This is the rear underbody of an outdoor line-marking robot, 200 a year: it closes the body behind the drive tub and carries the tail castor. With heights from the ground and distances forward from the cover's rear face, it meets a deck's underside at 239.5 mm high, side plates with inner faces 405 mm apart that start 230 mm forward, the tub's open end 232.5 mm forward with its underside 48 mm high, and a castor beam 100 mm wide that touches it at 151 mm high; the deck asks for an outline 308 mm wide at 4 mm forward and 410 mm at 230 mm. The castor pushes up with about 200 N, and a gloved hand lifts with 200 N through the rear wall into a pocket 146 mm wide, 164 to 224 mm high.

Floor, rear wall, two tapered sides and the step down to the tub are all flat, so I fold them from one 2.5 mm sheet of 5052 aluminium, which bends and welds well. The floor lies at 151 mm, on the castor beam. The rear and side walls rise 88.5 mm to the deck. At the front a flange drops 103 mm to the tub's underside and closes its open end below the floor's level; it is 405 mm wide, so it fits between the side plates.

The tapered walls stop 0.6 mm short of the side plates on the outside and under 0.1 mm on the inside, and the rear corners have 0.3 mm gaps at the root, all for welding. The hand opening is 130 × 32 mm with its middle 183 mm up, inside the pocket's outline on every side. On bare 2.5 mm sheet, four fingers about 80 mm wide would press with 200 / (80 × 2.5) = 1 N/mm², which hurts even through a glove. So the upper edge gets a push-on rubber trim 8 mm wide and at most 4 mm thick over the edge, once the body is welded and painted: that leaves 28 mm for the fingers and lowers the pressure to 200 / (80 × 8) = 0.3 N/mm². The trim is bought, and isn't in the model. Two 8 mm holes near the front corners of the floor drain rain and paint. Two 6 mm holes sit high in the rear wall.

The model, in build123d:

```python
"""Tail pan."""

import math
from build123d import *

BODY_T = 2.5
FRAME_T = 3
SEAM, RELIEF = 0.4, 0.5  # two walls each stop SEAM / 2 short of their inner corner; two bends stop RELIEF short of theirs. Both gaps are welded shut, and drawn without the bead
TAIL_LUG_X = 138
BODY_Y0, BODY_KINK, BODY_Y1, BODY_HALF, BODY_TAIL = 4, 230, 686, 205, 154
DECK_Z = 242
SKIRT_Z, TAIL_Z = 48, 151
WALL_Z = DECK_Z - BODY_T
GRIP_W, GRIP_H, GRIP_Z = 130, 32, 183  # a rubber trim on the upper edge, not drawn, takes up to 4 of the height
TAIL_HOLE_D, TAIL_HOLE_X, TAIL_HOLE_Z = 6, 117, 211
UP = (0, 0, 1)
DOWN = (0, 0, -1)
RIGHT = (1, 0, 0)
FORE = (0, 1, 0)
AFT = (0, -1, 0)
BOTH = (-1, 1)


def at(x, y, z, way=UP):
    return Location(Plane((x, y, z), x_dir=FORE if way[0] else RIGHT, z_dir=way))


def sides(corners):
    return list(zip(corners, [*corners[1:], corners[0]]))


def normal(corners):
    return sum((a.cross(b) for a, b in sides(corners)), Vector()).normalized()


def inset(corners, depths):
    """A flat outline with each side moved inward by its depth."""
    n = normal(corners)
    ways = [(b - a).normalized() for a, b in sides(corners)]
    moved = []
    for k, corner in enumerate(corners):
        before, after = ways[k - 1], ways[k]
        moved.append(corner + (after * depths[k - 1] - before * depths[k]) / before.cross(after).dot(n))
    return moved


def bend_radius(t):
    return t if t < FRAME_T else 4


def folded(t, inward, *faces):
    """Folded sheet. Each face is given by its corners on one side of the metal, drawn out sharp. The first is the base,
    with its metal toward inward. Each other one hangs on an earlier one by its first two corners; faces that only
    meet there get a seam to weld."""
    faces = [[Vector(corner) for corner in face] for face in faces]
    if normal(faces[0]).dot(Vector(inward)) < 0:
        faces[0].reverse()

    def shared(j, p, q):
        for i, (a, b) in enumerate(sides(faces[j])):
            way = (b - a).normalized()
            spots = sorted((v - a).dot(way) for v in (p, q))
            if all((v - a).cross(way).length < 1e-6 for v in (p, q)) and min(spots[1], (b - a).length) - max(spots[0], 0) > 1:
                return i

    def fold(j, i, k):
        a, b = sides(faces[j])[i]
        return math.atan2(normal(faces[k]).cross(normal(faces[j])).dot((b - a).normalized()), normal(faces[k]).dot(normal(faces[j])))

    r, bends = bend_radius(t), []
    depths = [[0] * len(face) for face in faces]
    for k, face in enumerate(faces[1:], 1):
        j, i = next((j, i) for j in range(k) if (i := shared(j, *face[:2])) is not None)
        a, b = sides(faces[j])[i]
        if (face[1] - face[0]).dot(b - a) > 0:
            face[:] = [face[1], face[0], *face[:1:-1]]
        angle = fold(j, i, k)
        depths[j][i] = depths[k][0] = (r + t * (angle > 0)) * math.tan(abs(angle) / 2)
        bends.append((j, i, k, angle))
        for m, (p, q) in enumerate(sides(face)[1:], 1):
            for j in range(k):
                if (i := shared(j, p, q)) is not None:
                    depths[j][i] = depths[k][m] = t * math.tan(max(fold(j, i, k), 0) / 2) + SEAM / 2
    flats = [inset(face, depth) for face, depth in zip(faces, depths)]
    for flat in flats:
        extrude(Face(Wire.make_polygon(flat)), t, dir=normal(flat))
    bent = {(j, i) for j, i, _, _ in bends} | {(k, 0) for _, _, k, _ in bends}
    for j, i, k, angle in bends:
        (a, b), n = sides(flats[j])[i], normal(flats[j])
        way, count = (b - a).normalized(), len(flats[j])
        start = max(RELIEF * ((j, (i - 1) % count) in bent), (flats[k][1] - a).dot(way))
        end = min((b - a).length - RELIEF * ((j, (i + 1) % count) in bent), (flats[k][0] - a).dot(way))
        p, q = a + way * start, a + way * end
        axis = Axis(p + n * (r + t), -way) if angle > 0 else Axis(p - n * r, way)
        revolve(Face(Wire.make_polygon([p, q, q + n * t, p + n * t])), axis, abs(math.degrees(angle)))


def flange(a, b, way, length):
    a, b, out = Vector(a), Vector(b), Vector(way) * length
    return [a, b, b + out, a + out]


def plan(tail, half, y0, kink, y1, z):
    """The outline of cover and body from above: tail, right taper, right side, front, left side, left taper."""
    return [Vector(x, y, z) for x, y in ((-tail, y0), (tail, y0), (half, kink), (half, y1), (-half, y1), (-half, kink))]


def holes(d, places, depth=6):
    with Locations(*places):
        Hole(d / 2, depth)


def window(place, w, h, r, depth=6):
    with BuildSketch(Plane(place)) as outline:
        RectangleRounded(w, h, r)
    extrude(outline.sketch, depth, both=True, mode=Mode.SUBTRACT)


BODY_PLAN = plan(BODY_TAIL, BODY_HALF, BODY_Y0, BODY_KINK, BODY_Y1, TAIL_Z)

tail_left, tail_right, kink_right, _, _, kink_left = BODY_PLAN
height, step = WALL_Z - TAIL_Z, BODY_HALF - BODY_T
short = lambda kink, tail: kink + (tail - kink).normalized() * 0.6  # stops at the side plate
with BuildPart() as pan:
    folded(BODY_T, UP, [tail_left, tail_right, kink_right, kink_left],
           flange((-step, BODY_KINK, TAIL_Z), (step, BODY_KINK, TAIL_Z), DOWN, TAIL_Z - SKIRT_Z),
           flange(tail_left, tail_right, UP, height),
           flange(tail_right, short(kink_right, tail_right), UP, height),
           flange(short(kink_left, tail_left), tail_left, UP, height))
    window(at(0, BODY_Y0, GRIP_Z, AFT), GRIP_W, GRIP_H, 2)
    holes(TAIL_HOLE_D, [at(s * TAIL_HOLE_X, BODY_Y0, TAIL_HOLE_Z, AFT) for s in BOTH])
    holes(8, [at(s * TAIL_LUG_X, BODY_KINK - 30, TAIL_Z) for s in BOTH])  # drains

result = pan.part
```
